Two belt drives in a robot's arm start from the same kind of motor shaft. Design the driving wheel.

- Shaft: 14 mm diameter, 26 mm long from its shoulder, with a 5 mm wide key 20 mm long and an M4 thread in the end.
- Belt: HTD 5M, 9 mm wide, running from 17 to 26 mm from the shoulder.
- 24 teeth.
- Peak torque 3.8 N m in both directions, with frequent reversals.
- A separate steel disc, held by the end screw, covers the wheel's outer end and guides the belt there.
- The wheel must not move along the shaft.
- Light parts are wanted, as the motor has to speed them up.
- 800 a year.

With reversing torque I want a key and no reliance on a set screw. At peak the key carries 3.8 / 0.007 = 540 N. It stands about 2 mm into the hub over 20 mm, so the pressure is near 14 MPa, easy for 6061-T6. Aluminium also keeps the inertia down.

The wheel is 27 mm long, 1 mm more than the shaft. The end screw therefore clamps the disc on the wheel, and the wheel against the shoulder, instead of bottoming on the shaft.

The toothed face is the last 11 mm, which leaves 1 mm at each side of the 9 mm belt. Behind it is a flange 1.5 mm thick and 3 mm high. The outer end is open until the disc goes on, so the belt fits last. The rest is a plain 26 mm hub that reaches back to the shoulder.

I turn it from bar with its flange, mill the grooves from the open end and broach the keyway.

CAD program (CadQuery, mm):

```python
"""Motor pulley."""

import math
import cadquery as cq

KEY_WIDTH, KEY_DEPTH = 5, 2.3  # DIN 6885 by shaft: width, depth in the hub
SHAFT = 14
SHOULDER = 4
BELT_PITCH = 5
BELT_LINE = 0.57
SMALL_TEETH = 24
TOOTH_WIDTH = 3.3
TOOTH_DEPTH = 2.2
PULLEY_FACE = 11
PULLEY_RIM = 1.5
TOOTH_TIP = 0.5  # HTD 5M: the pulleys' tips are rounded to clear the root of the belt's teeth
PULLEY_END = 31  # a motor's face to the end of its pulley
bore, hub, length = SHAFT, 26, PULLEY_END - SHOULDER


def pulley_r(teeth):
    return round(teeth * BELT_PITCH / (2 * math.pi) - BELT_LINE, 2)


def pulley_profile(bore, hub, length):
    r, rim, c = pulley_r(SMALL_TEETH), length - PULLEY_FACE, 0.4
    return [(bore / 2 + c, 0), (hub / 2, 0), (hub / 2, rim - PULLEY_RIM), (r + 3, rim - PULLEY_RIM), (r + 3, rim), (r, rim), (r, length - c), (r - c, length), (bore / 2 + c, length),
            (bore / 2, length - c), (bore / 2, c)]


r = pulley_r(SMALL_TEETH)
face = cq.Workplane("XY", origin=(0, 0, length - PULLEY_FACE))

grooves = (
    face.polarArray(r - TOOTH_DEPTH + TOOTH_WIDTH / 2, 0, 360, SMALL_TEETH)
    .circle(TOOTH_WIDTH / 2)
    .extrude(PULLEY_FACE)
)
toothed = (
    face.circle(r)
    .extrude(PULLEY_FACE)
    .cut(grooves)
    .edges("|Z")
    .filter(lambda e: math.hypot(e.Center().x, e.Center().y) > r - 0.01)
    .fillet(TOOTH_TIP)
)
tooth_spaces = face.circle(r + 1).extrude(PULLEY_FACE).cut(toothed)

keyway = cq.Workplane("XY").box(bore / 2 + KEY_DEPTH, KEY_WIDTH, length, centered=(False, True, False))

result = (
    cq.Workplane("XZ")
    .polyline(pulley_profile(bore, hub, length))
    .close()
    .revolve(360, (0, 0, 0), (0, 1, 0))
    .cut(tooth_spaces)
    .cut(keyway)
)
```
